The battery of our indoor robot has to sit above its wheel motors, as low as they allow. Please design what it stands on. The datum is the middle of the chassis, on its top face.

- The motors and their cross beam lie below. They rise to 76 mm and reach 49 mm fore and aft of the middle.
- The pack is 80 mm wide, 170 mm long (fore and aft) and 130 mm high, and weighs 3 kg.
- Four 10 mm round posts stand beside it, 46 mm to each side and 40 mm fore and aft, with M5 threads in their feet. They pull a strap down on the pack with 150 N, and the strap has a lip over each end of the pack.
- The chassis offers four M4 threads, 48 mm to each side and 86 mm fore and aft.
- Frame columns leave 130 mm of width.

Allow for knocks of 3 g. We build 20 a year.

The motors need a bridge over them, so I bend one strip of 2 mm mild steel into a hat: two feet, two legs and a flat top. It is laser cut and zinc plated, and needs no welding.

The top face is at 84 mm. Less the 2 mm sheet, that leaves 6 mm over the motors at their highest. The heads of the posts' screws hang 5 mm below the sheet, to 77 mm, and just clear them too. The legs stand 140 mm apart over their outsides, well clear of the cross beam. The pack overhangs the top by 15 mm at each end, which does no harm because the strap and posts hold it. At 126 mm wide, the tray passes between the columns with 2 mm on each side.

The posts are screwed from below through the top, so the strap's 150 N closes within tray and posts and does not load the feet. A 3 g knock puts about 90 N on the top: 90 × 138/4 = 3.1 N m, or 37 MPa. Fore or aft, the same 90 N bends the two legs: at most 45 × 83 = 3.7 N m in each, or 44 MPa. Mild steel yields at about 235 MPa. All eight holes are 5.5 mm; at the M4 feet that gives some float for bending tolerance. An M4 screw's head is only 7 mm wide, so a 9 mm washer goes under each.

The model, in build123d:

```python
"""Battery tray."""

from build123d import *

def grid(x, y, at=(0, 0)):
    """The corners of an x by y rectangle about a point."""
    return [(at[0] + i * x / 2, at[1] + j * y / 2) for i in (-1, 1) for j in (-1, 1)]


CLEAR = {3: 3.4, 4: 4.5, 5: 5.5, 6: 6.6}
CHASSIS_TOP = 30
SHEET_T = 2
TRAY_W, TRAY_L, TRAY_TOP, TRAY_FEET = 126, 140, 114, grid(96, 172)
BATTERY, BATTERY_PLAY, TIE_D, TIE_Y = (80, 170, 130), 1, 10, 40  # four tie rods fence its sides, and the strap's lips its ends
TIES = grid(BATTERY[0] + 2 * BATTERY_PLAY + TIE_D, 2 * TIE_Y)


def prism(sketch, plane, start, end):
    """A sketch on a plane, extruded from start to end along the plane's normal."""
    with BuildPart() as part:
        with BuildSketch(plane.offset(start)):
            add(sketch)
        extrude(amount=end - start)
    return part.part


def outline(points, radius=0, grow=0):
    """A polygon with rounded corners, grown all round."""
    area = sum(a[0] * b[1] - a[1] * b[0] for a, b in zip(points, [*points[1:], points[0]]))
    with BuildSketch() as shape:
        Polygon(*(points if area > 0 else points[::-1]), align=None)
        if radius:
            fillet(shape.vertices(), radius)
        if grow:
            offset(amount=grow)
    return shape.sketch


def bent(middle, thickness):
    """The section of a bent strip from the corners of its middle line; the inside radius is one thickness."""
    corners, sides = [Vector(p) for p in middle], []
    normals = [(b - a).normalized().cross(Vector(0, 0, 1)) for a, b in zip(corners, corners[1:])]
    shifts = [normals[0], *(a + b for a, b in zip(normals, normals[1:])), normals[-1]]
    for side in (1, -1):
        sides.append([p + n * side * thickness / 2 for p, n in zip(corners, shifts)])
    with BuildSketch() as section:
        add(outline([(p.X, p.Y) for p in sides[0] + sides[1][::-1]]))
        for k in range(1, len(corners) - 1):
            left_turn = normals[k - 1].cross(normals[k]).Z > 0
            for points, outside in zip(sides, (left_turn, not left_turn)):
                fillet(section.vertices().sort_by_distance(points[k])[0], thickness * (2 if outside else 1))
    return section.sketch


t, top, leg = SHEET_T, TRAY_TOP - CHASSIS_TOP - SHEET_T / 2, (TRAY_L - SHEET_T) / 2
with BuildPart() as tray:
    add(prism(bent([(-leg - 26, t / 2), (-leg, t / 2), (-leg, top), (leg, top), (leg, t / 2), (leg + 26, t / 2)], t), Plane.YZ, -TRAY_W / 2, TRAY_W / 2))
    with Locations(*TRAY_FEET, *TIES):
        Hole(CLEAR[5] / 2)

result = tray.part
```
